Needed: 400,000 wheels a year that turn the rotor shafts of a toy quadcopter with 6.4 mN·m at up to 4,800 rpm, eight times slower than the motor, also in damp air. Heights count from the shaft's lower end: the shaft is 2.46 mm across with a 2.6 mm knurl over its first 3.2 mm, a bronze bush 5 mm across has its lower face at 3.8 mm and must take the rotor's 0.44 N of lift with about 0.3 mm of end float, and the housing floor lies 0.6 mm below the shaft's end. The mating pinion has nine teeth of module 0.4 at 20°, shifted by +0.45, with tip radius 2.3 mm and root radius 1.38 mm, and reaches from 0.3 to 3.7 mm at a distance of 16.2 mm, give or take 0.1 mm.

Eight times nine gives 72 teeth, shifted by −0.45 so that the centres stay at 16.2 mm. The tip radius of 14.62 mm leaves 0.2 mm to the pinion's root. A nylon wheel growing by 1% in damp air would use 0.15 mm of that, so I choose acetal, moulded with teeth and bore in the same mould half so that they run true.

The teeth are 1.8 mm wide and carry 6.4 / 14.4 = 0.44 N. Inside the rim the web thins to 0.9 mm, and six 7 mm holes lighten it.

The 4.8 mm hub is 3.52 mm long and bears up against the bush, so the lift needs no thrust washer. It stops 0.3 mm short of the bush when the rotor rests, which sets the float.

A 2.52 mm bore presses on the knurl. The chamfer at its top guides the shaft in.

The model, in build123d:

```python
"""Main gear."""

import math
from build123d import *

WALL = 0.9
MODULE = 0.4
GEAR_TEETH = 72
SHIFT = 0.45
BACKLASH = 0.16
PRESSURE_ANGLE = 20
DEDENDUM = 1.5
GEAR_W, GEAR_RIM_R, GEAR_HUB_D, GEAR_HOLE_D, GEAR_HOLE_R = 1.8, 12.8, 4.8, 7, 8.5
BUSH_PROUD = 0.1
PLATE = 1.1
END_FLOAT = 0.3
SHAFT_Z = -5
KNURL_D = 2.6
GEAR_HUB_L = -PLATE - BUSH_PROUD - END_FLOAT + 0.02 - SHAFT_Z
GEAR_Z = 1  # underside of the teeth above the hub's
ABOVE = (Align.CENTER, Align.CENTER, Align.MIN)


def pin(d, z0, z1, mode=Mode.SUBTRACT):
    """A straight hole or peg on the current locations."""
    with Locations((0, 0, min(z0, z1))):
        return Cylinder(d / 2, abs(z1 - z0), align=ABOVE, mode=mode)


def gear_outline(teeth, shift, addendum):
    """Involute teeth, one of them on +x; each flank is an arc through three of its points."""
    pitch_r, angle = MODULE * teeth / 2, math.radians(PRESSURE_ANGLE)
    base_r, root_r, tip_r = pitch_r * math.cos(angle), pitch_r + MODULE * (shift - DEDENDUM), pitch_r + MODULE * (shift + addendum)
    thick = MODULE * (math.pi / 2 + 2 * shift * math.tan(angle)) - BACKLASH / 2

    def spot(radius, side, tooth):
        roll = math.acos(min(base_r / radius, 1))
        turn = 2 * math.pi * tooth / teeth + side * (thick / (2 * pitch_r) + math.tan(angle) - angle - math.tan(roll) + roll)
        return radius * math.cos(turn), radius * math.sin(turn)

    start, edges = max(base_r, root_r), []
    for k in range(teeth):
        for side in (-1, 1):
            edges.append(Edge.make_three_point_arc(*[spot(r, side, k) for r in (start, (2 * start + tip_r) / 3, tip_r)]))
            if root_r < start:
                edges.append(Edge.make_line(spot(root_r, side, k), spot(start, side, k)))
        edges += [Edge.make_line(spot(tip_r, -1, k), spot(tip_r, 1, k)), Edge.make_line(spot(root_r, 1, k), spot(root_r, -1, k + 1))]
    return Face(Wire(edges))


outline, recess = gear_outline(GEAR_TEETH, -SHIFT, 1).moved(Pos(0, 0, GEAR_Z)), (GEAR_W - WALL) / 2
with BuildPart() as gear:
    extrude(outline, GEAR_W, dir=(0, 0, 1))
    pin(2 * GEAR_RIM_R, GEAR_Z, GEAR_Z + recess)
    pin(2 * GEAR_RIM_R, GEAR_Z + GEAR_W, GEAR_Z + GEAR_W - recess)
    pin(GEAR_HUB_D, 0, GEAR_HUB_L, Mode.ADD)
    with PolarLocations(GEAR_HOLE_R, 6):
        pin(GEAR_HOLE_D, 0, GEAR_HUB_L)
    pin(KNURL_D - 0.08, 0, GEAR_HUB_L)
    chamfer(gear.faces().sort_by(Axis.Z)[-1].inner_wires()[0].edges(), 0.3)

result = gear.part
```
